This upright frame member runs from a quadcopter's central plate down to a front motor plate, and the craft also lands on it. 100 a year are needed.

Measure along the member from the frame's apex, and height from the central plate's underside, in mm.

- Central plate: 2 thick, slots 7 × 2.2 in line with the member at 7.5 and 36.8. An M2 × 6 screw comes down through the middle of each.
- Motor plate: 2 thick, underside at -19.25, the same slot and screw at 106.
- Motor axis at 124, with up to 9 N upward. The member should survive taking all of it alone.
- An 89 propeller turns above the outer end; its lowest part is at -1.
- Ground at -28.75. The outer end must reach it and hold the front of a 0.6 kg craft off the ground.

The member works mostly in bending where it leaves the central plate, so depth goes there. It is 8 mm deep at the second joint and about 4 mm along the sloping limb.

With all 9 N on this member, the limb sees 9 × 68 / 5.3 = 115 MPa. At the second joint the screw passage leaves about 3.6 mm of depth, and the stress is about 185 MPa. 7075-T6 yields at about 460 MPa. A laser cuts the member from 2 mm sheet, which suits the 2.2 mm slots, and it is anodised black.

At each joint two tabs enter the slot and stop 0.2 mm below the far face, so the screw head bears on the plate. The nut sits in a window 1.8 mm below the shoulder and can't turn.

The outer end runs down to a rounded foot 9.5 mm below the motor plate's underside, so no separate landing leg is needed.

The model, in CadQuery:

```python
"""Front long diagonal. x runs along it from the apex and y is the height above the ground: the underside of the central plate, called the battery plate below, is at y = 28.75."""

from math import cos, radians
import cadquery as cq

MOTOR_XY = 62  # half the side of the motor square
MOUNT_GAP = 38.5  # front motor seat up to rear motor seat
PLATE = 2
BRACE_DEPTH = 6  # an upright plate at a joint
WING_DEPTH = 8  # a long diagonal where it leaves the battery plate and bends most
LIMB_DEPTH = 4  # an upright plate between its joints
FOOT = 3.5  # under each front long diagonal; the craft stands on these two and on the rear standoffs' screws
FRONT_UNDER = FOOT + BRACE_DEPTH
FRONT_TOP = FRONT_UNDER + PLATE
PROP_LEVEL = FRONT_TOP + MOUNT_GAP / 2
DECK_TOP = PROP_LEVEL  # the battery plate
DECK_UNDER = DECK_TOP - PLATE
LONG_ANGLE = 60
MOTOR_REACH = MOTOR_XY / cos(radians(LONG_ANGLE))  # apex to motor axis
APEX_JOINT, WING_JOINT, LONG_JOINT = 7.5, 36.8, 106  # along a diagonal from its apex
TAB_SPAN, TAB_SUNK, TAB_LEAD_IN = 6.8, 0.2, 0.4  # the tabs end under the flat plate's face, so the screw's head bears on that
NUT_NECK, NUT_WINDOW, NUT_CORNER = 1.8, (4.1, 1.8), 0.1  # takes an ISO 4032 M2 nut, which bears over its whole width
JOINT_SCREW, TIP_ROOM = 6, 0.3  # tightened to 0.25 N m
SHOULDER = 4.6  # screw axis to the end of an upright plate
M2_CLEAR = 2.2
LONG_TIP = MOTOR_REACH - 10


def outline(corners):
    """A plate with a closed outline through corners (x, y, radius)."""
    body = cq.Workplane("XY").polyline([corner[:2] for corner in corners]).close().extrude(PLATE / 2, both=True)
    for x, y, radius in corners:
        if radius:
            body = body.edges("|Z").edges(cq.selectors.NearestToPointSelector((x, y, 0))).fillet(radius)
    return body


def tab_pair(sheet):
    """Two tabs that stand on y = 0 and enter a sheet so thick."""
    top = sheet - TAB_SUNK
    return outline([(-TAB_SPAN / 2, -1, 0), (TAB_SPAN / 2, -1, 0), (TAB_SPAN / 2, top, TAB_LEAD_IN), (-TAB_SPAN / 2, top, TAB_LEAD_IN)])


def nut_window(sheet):
    """What the screw and the nut take out of an upright plate."""
    screw = cq.Workplane("XY").box(M2_CLEAR, 2 * (JOINT_SCREW + TIP_ROOM), PLATE).edges("|Z").fillet(0.4)
    nut = cq.Workplane("XY").box(*NUT_WINDOW, PLATE).edges("|Z").fillet(NUT_CORNER)
    return screw.translate((0, sheet, 0)).union(nut.translate((0, -NUT_NECK - NUT_WINDOW[1] / 2, 0)))


KEEL = DECK_UNDER - BRACE_DEPTH  # lower edge of what hangs under the battery plate
WING_KEEL = DECK_UNDER - WING_DEPTH
WAIST_KEEL = DECK_UNDER - LIMB_DEPTH
UNDER_DECK = [(WING_JOINT - 0.8, WING_KEEL, 6), (WING_JOINT - 10, WAIST_KEEL, 6), (APEX_JOINT + 8, WAIST_KEEL, 4), (APEX_JOINT + 3, KEEL, 4),
              (APEX_JOINT - SHOULDER, KEEL, 2), (APEX_JOINT - SHOULDER, DECK_UNDER, 0.3)]
corners = [(WING_JOINT + 7, DECK_UNDER, 6), (LONG_JOINT - 7, FRONT_UNDER, 6), (LONG_TIP, FRONT_UNDER, 0.4), (LONG_JOINT + 3, 0, 1.2),
           (LONG_JOINT - 0.5, 0, 1.2), (LONG_JOINT - 4.5, FOOT + 1, 4), (WING_JOINT + 17.5, WING_KEEL, 10), *UNDER_DECK]
joints = [(APEX_JOINT, DECK_UNDER), (WING_JOINT, DECK_UNDER), (LONG_JOINT, FRONT_UNDER)]

plate = outline(corners)
for s, z in joints:
    plate = plate.union(tab_pair(PLATE).translate((s, z, 0)))
    plate = plate.cut(nut_window(PLATE).translate((s, z, 0)))

result = plate
```
